A research car carries its AA cells in a holder that slides sideways into a bay like a drawer. Design the piece that keeps it in; one sits at each side of the opening. Distances are from the axis of an M3 thread, 8 mm deep, in the end of the bay's side wall.

- The holder's side begins 3.4 mm from that axis. Its end face lies 2 mm behind the wall's end face.
- A self-adhesive foam pad, 12 x 12 x 3 mm, goes between piece and holder to take up the play.
- The holder's leads come out 20.9 mm from the axis and must stay free.
- The filled holder weighs 0.35 kg. A knock of 53 m/s² must not let it out; the two pieces share that load, 9.3 N each.
- Students change cells without tools.

A flat bar across the holder's edge is enough, so this is 3 mm phenolic laminate, routed, with one 3.4 mm hole for a thumb screw.

It is 12 mm wide, like the pad, and reaches 17 mm from the screw. The whole pad then sits on the holder, and 3.9 mm is left to the middle of the leads. Tightened down, the bar squeezes the pad from 3 to 2 mm, which stops rattling.

The 9.3 N acts at the pad's middle, 11 mm out: 102 N mm. Beside the hole the section is 8.6 x 3 mm, or 12.9 mm³, so the stress is 8 MPa.

The other end is rounded at 6 mm from the screw. That is more than the 3.4 mm to the holder, so turning the latch aside does not free the drawer; it comes off with its screw.

CAD program (CadQuery, mm):

```python
"""Cell latch."""

import cadquery as cq

M3_CLEAR = 3.4
STRAP_W = 12
STRAP_T = 3
LATCH_L = 17

latch = (
    cq.Workplane("XY", origin=(-STRAP_W / 2, 0, 0))
    .box(LATCH_L + STRAP_W / 2, STRAP_W, STRAP_T, centered=(False, True, False))
    .edges("|Z").edges("<X").fillet(5)
    .edges("|Z").edges(">X").fillet(1)
    .faces(">Z").workplane(origin=(0, 0, 0))
    .hole(M3_CLEAR)
)

result = latch
```
